Reagent bottles differ in depth, so the pick-up tube of a bottle-top burette telescopes: an inner tube of 5.7 mm outside diameter slides in a filling tube of 7.5 mm outside and 6 mm bore. Design the piece at the filling tube's lower end, which stays on that tube, holds the inner one at whatever length a user has pulled it to, and keeps air from being sucked in between them once the liquid has sunk as much as 150 mm below the joint. It has to pass a 28.5 mm bottle neck and hangs in watery or alcoholic titrants, acids and bases up to 1 mol/L, at 15 to 40 C. We build 10,000 burettes a year with one in each.

Two grips in one ring do the job. The upper bore is 7.2 mm and stretches over the end of the 7.5 mm filling tube. The lower one is a lip of 5.4 mm that closes on the 5.7 mm inner tube, where its friction holds the length and its contact keeps air out.

When a user pulls the inner tube, the lip must slip and the ring must stay put. The tight part of the upper bore is therefore 8 mm long against 1 mm for the lip. An inward step between them stops the filling tube's end.

A shorter grip is not sure to stay put. The lip's wall is up to 2.1 mm thick against 1.2 mm above, and its bore is smaller, so it presses about twice as hard. A tight part of 2.5 mm has about three times the lip's contact area but, with the grip of the flares counted, holds only some 1.4 times as well. With a filling tube 0.1 mm under size and an inner tube 0.1 mm over, the interference is 0.2 mm against 0.4 mm, and so short a grip comes off before the lip slips. At 8 mm, with a flare of 1 mm above it, the upper bore holds about 1.5 times as well as the lip even with those two tubes. The ring is 12 mm long in all.

Both mouths flare, so the tubes can be pushed in by hand. The outside is 9.6 mm across, which passes the neck easily.

FEP resists the liquids, gives enough to grip without an extra seal, and can be injection moulded. The two core pins meet in the lip, and neither bore narrows away from there, so both pins pull straight out. The 8 mm tight part has no draft, so that it grips over its whole length; a sleeve round its pin pushes the ring off by its upper rim.

The part in OpenSCAD (millimetres):

```openscad
// Tube gland. One ring grips the filling tube's end; the other seals on the inner tube and keeps its length.

$fn = 96;

HOSE_GRIP = 0.3;
FILL_TUBE = [7.5, 0.75, 170];
INNER_TUBE = [5.7, 0.75, 165];
TUBE_LAP = 9;  // the last 1 mm flares; the rest is tight, to hold better than the lip

outer = (FILL_TUBE[0] - HOSE_GRIP) / 2;
inner = (INNER_TUBE[0] - HOSE_GRIP) / 2;

// The (radius, height) outline, revolved about the z axis.
module turned(points) {
    rotate_extrude() polygon(points);
}

turned([
    [inner, -1],
    [inner, -2],
    [inner + 0.3, -3],
    [inner + 1.2, -3],
    [outer + 1.2, -1],
    [outer + 1.1, TUBE_LAP],
    [outer + 0.3, TUBE_LAP],
    [outer, TUBE_LAP - 1],
    [outer, 0],
    [inner + 0.3, 0]
]);
```
